The lower ring of a model helicopter's swashplate must slide and tilt, but not turn with the rotor. A pin on the ring runs in a guide behind the mast; design that guide.

Datum: a point on the frame's flat pad, directly under the pin.
- Pin: glass-filled nylon, 2.6 mm across, pointing aft, 22 mm above the pad at mid travel. It moves 8 mm each way, tilts up to 12 degrees, and ends 4.8 mm behind the datum.
- The ring may turn by 1 degree at most. The pin runs 24 mm from the mast's axis.
- The pad has a 1.6 mm hole, 2.5 mm deep, at the datum, and a 1.35 mm pilot hole 5.5 mm behind it.
- The post that carries the pin passes in front: stay within 1.5 mm ahead of the datum.
- Blade grips sweep overhead: stay below 35 mm.
- 30,000 a year, no lubrication.

A nylon pin will rub here dry for the whole life of the aircraft, so the guide is moulded in acetal. It is an upright plate 2 mm thick and 7 mm wide, rounded at 33.5 mm, which leaves the grips their room.

The slot is 2.85 mm wide. The 0.25 mm of play on a 24 mm radius lets the ring turn by 0.6 degrees. Its 20.5 mm length covers the pin's stroke with a little to spare at both ends.

A thin plate on a small pad would rock, so a foot reaches back over the pilot hole, and two ribs rise from it behind the plate to 20 mm. They stand 4 mm apart, which lets the pin's end pass between them and leaves room for a screw head. A tapered peg in the 1.6 mm hole locates the guide, and a single screw through the foot holds it.

The part in CadQuery (millimetres):

```python
"""Swash guide. Keeps the lower ring from turning; origin under the slot."""

import math

import cadquery as cq

SIDES = (1, -1)
CLEAR = 1.9
SWASH_Z = 142
GUIDE_PIN_D = 2.6
GUIDE_Y, GUIDE_FOOT, GUIDE_TOP, GUIDE_W, GUIDE_SCREW_Y = 24, 120, 153.5, 7, 29.5

height, half, slot, reach = GUIDE_TOP - GUIDE_FOOT, GUIDE_W / 2, GUIDE_PIN_D + 0.25, GUIDE_SCREW_Y - GUIDE_Y

# Upright plate with a round top and the pin slot
part = (
    cq.Workplane("XZ")
    .moveTo(-half, 0)
    .lineTo(half, 0)
    .lineTo(half, height - half)
    .threePointArc((0, height), (-half, height - half))
    .close()
    .moveTo(0, SWASH_Z - GUIDE_FOOT - 0.5)
    .slot2D(20.5, slot, 90)
    .extrude(1, both=True)
)

# Foot, drafted by 0.6 degrees towards its free end
foot_length = reach + 1.5
draft = foot_length * math.tan(math.radians(0.6))
foot = (
    cq.Workplane("ZX", origin=(0, 1, 0.7))
    .rect(2, GUIDE_W)
    .workplane(offset=foot_length)
    .rect(2 - 2 * draft, GUIDE_W - 2 * draft)
    .loft(ruled=True)
)
part = part.union(foot)

# Two ribs behind the slot
for side in SIDES:
    rib = (
        cq.Workplane("YZ", origin=(side * 2, 0, 0))
        .polyline([(0.5, 1), (reach + 2.2, 1), (1, 20), (0.5, 20)])
        .close()
        .extrude(side * 1.35)
    )
    part = part.union(rib)

# Flat underside
part = part.cut(cq.Workplane("XY").box(8, 10, 1, centered=False).translate((-4, 0, -1)))

# Slightly conical peg under the plate
peg = (
    cq.Workplane("XZ")
    .polyline([(0, 0), (1.45 / 2, 0), (1.3 / 2, -2), (0, -2)])
    .close()
    .revolve(360, (0, 0, 0), (0, 1, 0))
)
part = part.union(peg)

# Screw hole in the foot
part = part.cut(cq.Workplane("XY", origin=(0, reach, 0)).circle(CLEAR / 2).extrude(2))

result = part
```
